The thigh of a walking exoskeleton is an aluminium tube, and brackets for its drives are bolted to the tube's side. This part fills the bolt hole and fixes where the bracket sits.

- Tube: 35 mm across the bolt, walls 4 mm, 11.00 mm holes in line through both walls.
- Bracket: a seat 11.00 mm in diameter and 4 mm deep, facing the tube.
- An M8 bolt runs through everything and is tightened fully. The tube must not be squeezed flat.
- Worst shear between tube and bracket: 12 kN at the drive's peak, 8 kN steady. Don't count on the bolt's friction.
- It goes in from the side away from the bracket, and must stay put when the bracket is taken off.
- Indoor use. 120 a year.

Shear decides the material. Between an 11 mm outside and the 8.4 mm bore for the bolt there are 39.6 mm², so 12 kN makes about 300 MPa. That would make 7075 yield in shear; 42CrMo4 carries it if the bar is bought quenched and tempered, when it yields in shear at about 520 MPa. Soft-annealed bar would yield at about 240 MPa. A plain tubular part like this is turned from bar and blackened.

The main length is 35 mm, the width of the tube, and the tip adds the 4 mm depth of the bracket's seat. The sleeve thus reaches from the tube's far face to the floor of the seat, so the bolt clamps on steel and the walls aren't drawn together. Along the main length the outside is 11.03 mm, a press fit that keeps the sleeve in place without the bracket.

The last 4 mm stand out into the bracket's seat. They measure 10.98 mm, so they slip through the first wall without scraping it and let the bracket slide on by hand. A short taper on the tip finds the far hole, and a second one leads into the press fit.

The part in OpenSCAD (millimetres):

```openscad
// Thigh dowel sleeve.

$fn = 96;

CLEAR_8 = 8.4;
LEAD_IN = 0.5;
SLIP = 0.02;
TIGHT = 0.03;  // the interference of the press fit in the tube
THIGH_W = 35;
SLEEVE_D = 11;
SLEEVE_SPIGOT = 4;

// A body of revolution about z, from corners [diameter, z].
module turned(profile) {
    rotate_extrude()
        polygon([for (c = profile) [c[0] / 2, c[1]]]);
}

// From the leading end to where the full diameter begins.
function sleeve_profile(length, spigot) = [
    [SLEEVE_D - 0.6, length + spigot],
    [SLEEVE_D - SLIP, length + spigot - LEAD_IN],
    [SLEEVE_D - SLIP, length],
    [SLEEVE_D + TIGHT, length - LEAD_IN]
];

turned([
    [CLEAR_8, THIGH_W + SLEEVE_SPIGOT],
    each sleeve_profile(THIGH_W, SLEEVE_SPIGOT),
    [SLEEVE_D + TIGHT, 0],
    [CLEAR_8, 0]
]);
```
